A bench furnace has a painted sheet lid on which users put a tray of tools and sample vessels. Four identical supports hold the tray clear of the paint.

- The tray and its load weigh 5 kg. If it rocks, two supports may carry everything.
- Each support goes into an M6 nut fixed under the 1.5 mm lid. The nut's thread runs from 0.6 to 5.5 mm below the lid's top face, in an 8.7 mm hole. At least 10 mm is free below the nut.
- The tray's underside must lie 12 to 25 mm above the lid, at the same height on all four.
- The tray is slid on and off, and spills are wiped up with alcohol.
- 600 a year.

The load is small: 5 kg on two supports is about 25 N each. What matters is equal height, a smooth top and resistance to alcohol. I turn the stud from 304 bar, which needs no paint that a tray could scrape off.

The head is 15 mm across and 17 mm high. Its flat underside covers the 8.7 mm hole and leaves a ring about 3 mm wide bearing on the lid, so the sheet carries the weight and the thread only holds the stud in place. The top is domed, with an edge radius of 6.5 mm, so that a sliding tray doesn't catch.

The M6 shank is 9 mm long. A 2 mm relief under the head lets the shoulder seat fully, and 3.5 mm of thread then engages the nut. That is enough for a stud tightened by hand and loaded downward. A chamfer starts the thread.

CAD program (build123d, mm):

```python
"""Rest stud."""

from build123d import *

THREAD_RELIEF = 2
REST_D, REST_H, REST_SHANK = 15, 17, 9


def outline(plane, points):
    """A polygon; a third number rounds that corner."""
    with BuildSketch(plane) as s:
        Polygon(*[p[:2] for p in points], align=None)
        for p in points:
            if len(p) > 2:
                fillet(s.vertices().sort_by_distance((p[0], p[1], 0))[0], p[2])
    return s.sketch


def turn(points, mode=Mode.ADD, about=Plane.XY):
    """Revolves a profile of (radius, height) about the normal of a plane."""
    section = Plane(about.origin, about.x_dir, -about.y_dir)
    revolve(outline(section, points), Axis(about.origin, about.z_dir), mode=mode)


def screw_end(d, length, undercut=0.7):
    """The start of a turned profile: a thread of pitch 1 below z = 0, with its chamfer and its relief."""
    r = d / 2
    return [(0, -length), (r - 0.6, -length), (r, 0.6 - length), (r, -THREAD_RELIEF), (r - undercut, -THREAD_RELIEF), (r - undercut, 0)]


r = REST_D / 2
with BuildPart() as p:
    turn(screw_end(6, REST_SHANK) + [(r, 0), (r, REST_H, r - 1), (0, REST_H)])

result = p.part
```
